- Moving plate of a spring-applied brake: springs press it on a friction disc, and a magnet pulls it back 0.2 mm.
- Datum: magnet's pole face, z = 0. Friction disc at z = 5, lining from 48 to 58 mm diameter.
- Magnet: inner pole 22 to 37 mm diameter, outer pole 58 to 78. Its floor offers the flux 546 mm² at 37 mm diameter. Pull about 610 N.
- Six springs, 6.5 mm outside, at radius 33.5, every 60 degrees from x; 306 N in all.
- Six fixed posts, 7.03 mm, at the same radius, 30 degrees off the springs. They guide the plate and take its share of torque, 2.85 N m, with at most 0.4 degrees of play.
- A 20.4 mm hub turns in the middle. A cover leaves 78 mm outside.
- Up to 100 C. Make 20,000 a year.

The plate carries the magnet's flux, so it is mild steel, S235. Blanking gives the outline in a press, and both faces are then ground flat. It is zinc-plated except on the friction face.

Thickness is 4.8 mm, which leaves the 0.2 mm gap. At 37 mm diameter the flux crosses π x 37 x 4.8 = 558 mm², matching the magnet's floor.

The posts run in six notches, 7.2 mm wide and open to the rim. Closed holes would leave only 0.9 mm of metal outside them in a 76 mm plate, too little to blank at this thickness. The play of 0.17 mm at 33.5 mm radius is 0.3 degrees. If all six share the load, each notch carries 2.85 / 0.0335 / 6 = 14 N.

A 22 mm bore clears the turning hub by 0.8 mm all round.

CAD program (FreeCAD, mm):

```python
"""Armature. Its face toward the magnet is z = 0 here; with the brake on, that face lies 0.2 above the magnet's pole face."""

from math import sqrt
import FreeCAD as App
import Part
from FreeCAD import Vector

BRAKE_BORE_D = 22
ARMATURE_D = 76
ARMATURE_T = 4.8
BRAKE_RADIUS = 33.5
SLEEVE_ANGLE = 30
SLEEVES = 6
SLEEVE_NOTCH_W = 7.2
CORNER_R = 1.5

rim_r = ARMATURE_D / 2
notch_r = SLEEVE_NOTCH_W / 2

# One notch, opening along +x, with its rounded corners at the rim
corner_y = notch_r + CORNER_R
corner_x = sqrt((rim_r - CORNER_R) ** 2 - corner_y ** 2)
corner = Vector(corner_x, corner_y, 0)
outward = Vector(corner).normalize()
rim_end = outward * rim_r
corner_mid = corner + (outward + Vector(0, -1, 0)).normalize() * CORNER_R
side_end = Vector(corner_x, notch_r, 0)
side_start = Vector(BRAKE_RADIUS, notch_r, 0)
notch_bottom = Vector(BRAKE_RADIUS - notch_r, 0, 0)


def flipped(p):
    return Vector(p.x, -p.y, p.z)


def turned(p, angle):
    return App.Rotation(Vector(0, 0, 1), angle).multVec(p)


edges = []
step = 360 / SLEEVES
for i in range(SLEEVES):
    angle = SLEEVE_ANGLE + i * step
    p = [turned(v, angle) for v in (
        flipped(rim_end), flipped(corner_mid), flipped(side_end), flipped(side_start),
        notch_bottom,
        side_start, side_end, corner_mid, rim_end,
    )]
    rim_mid = turned(Vector(rim_r, 0, 0), angle + step / 2)
    next_start = turned(flipped(rim_end), angle + step)
    edges += [
        Part.Arc(p[0], p[1], p[2]).toShape(),
        Part.LineSegment(p[2], p[3]).toShape(),
        Part.Arc(p[3], p[4], p[5]).toShape(),
        Part.LineSegment(p[5], p[6]).toShape(),
        Part.Arc(p[6], p[7], p[8]).toShape(),
        Part.Arc(p[8], rim_mid, next_start).toShape(),
    ]

armature = Part.Face(Part.Wire(edges)).extrude(Vector(0, 0, ARMATURE_T))
armature = armature.cut(Part.makeCylinder(BRAKE_BORE_D / 2, ARMATURE_T + 2, Vector(0, 0, -1)))

result = armature
Part.show(result)
```
